Control surfaces on a small glider are moved by 1.5 mm spring wire rods, and this swivel joins each rod to the surface's horn, a 2 mm nylon plate with a 2.05 mm hole. The rod's axis lies 4 mm off the horn's face and square to the hole; its length must be adjustable at assembly and then held firmly, while the joint turns freely with almost no play and cannot fall out. The strongest servo pushes with 28 N, and 18,000 pieces are needed a year.

For 18,000 small round parts, free-cutting brass from bar is quick to turn and runs well in nylon.

A 2 mm stud fits the horn's hole with 0.05 mm of play. It has 2.2 mm between shoulder and clip groove, so an E-clip keeps it in and leaves 0.2 mm for turning. The rod pushes 4 mm off the shoulder, so the stud's root sees at most 28 × 4 / 0.785 = 143 MPa, less what the shoulder carries against the horn. Drawn bar stands that.

The body is 5.5 mm across and 9 mm long. A 1.6 mm cross hole, 4 mm from the shoulder, lets the rod slide to length. An M3 thread comes down from the end to this hole, and a 4 mm set screw clamps the rod and ends just below the surface.

CAD program (FreeCAD, mm):

```python
"""Barrel. Its stud turns in the horn behind an E-clip; a set screw clamps the rod in the cross hole."""

import FreeCAD as App
import Part
from FreeCAD import Vector

ROD_D = 1.5
JOG = 8
BARREL_D, BARREL_L, STUD_D, STUD_L, STUD_END, CLIP_GROOVE = 5.5, 9, 2, 2.2, 3.5, (1.5, 0.45)
BARREL_CHAMFER = 0.3
STUD_CHAMFER = 0.2
SET_SCREW_DEPTH = 5


def turned(profile):
    """A body turned about Z from its outline (radius, z)."""
    points = [Vector(r, 0, z) for r, z in profile]
    face = Part.Face(Part.makePolygon(points + points[:1]))
    return face.revolve(Vector(0, 0, 0), Vector(0, 0, 1), 360)


groove_r, groove_w = CLIP_GROOVE[0] / 2, CLIP_GROOVE[1]
tapped = BARREL_L - SET_SCREW_DEPTH
barrel = turned([(0, -STUD_END), (STUD_D / 2 - STUD_CHAMFER, -STUD_END), (STUD_D / 2, STUD_CHAMFER - STUD_END), (STUD_D / 2, -STUD_L - groove_w), (groove_r, -STUD_L - groove_w),
                 (groove_r, -STUD_L), (STUD_D / 2, -STUD_L), (STUD_D / 2, 0), (BARREL_D / 2, 0), (BARREL_D / 2, BARREL_L - BARREL_CHAMFER), (BARREL_D / 2 - BARREL_CHAMFER, BARREL_L),
                 (1.5, BARREL_L), (1.5, tapped), (1.25, tapped), (1.25, tapped - 1), (0, tapped - 1.75)])
barrel = barrel.cut(Part.makeCylinder(ROD_D / 2 + 0.05, 8, Vector(-4, 0, JOG / 2), Vector(1, 0, 0)))

result = barrel
Part.show(result)
```
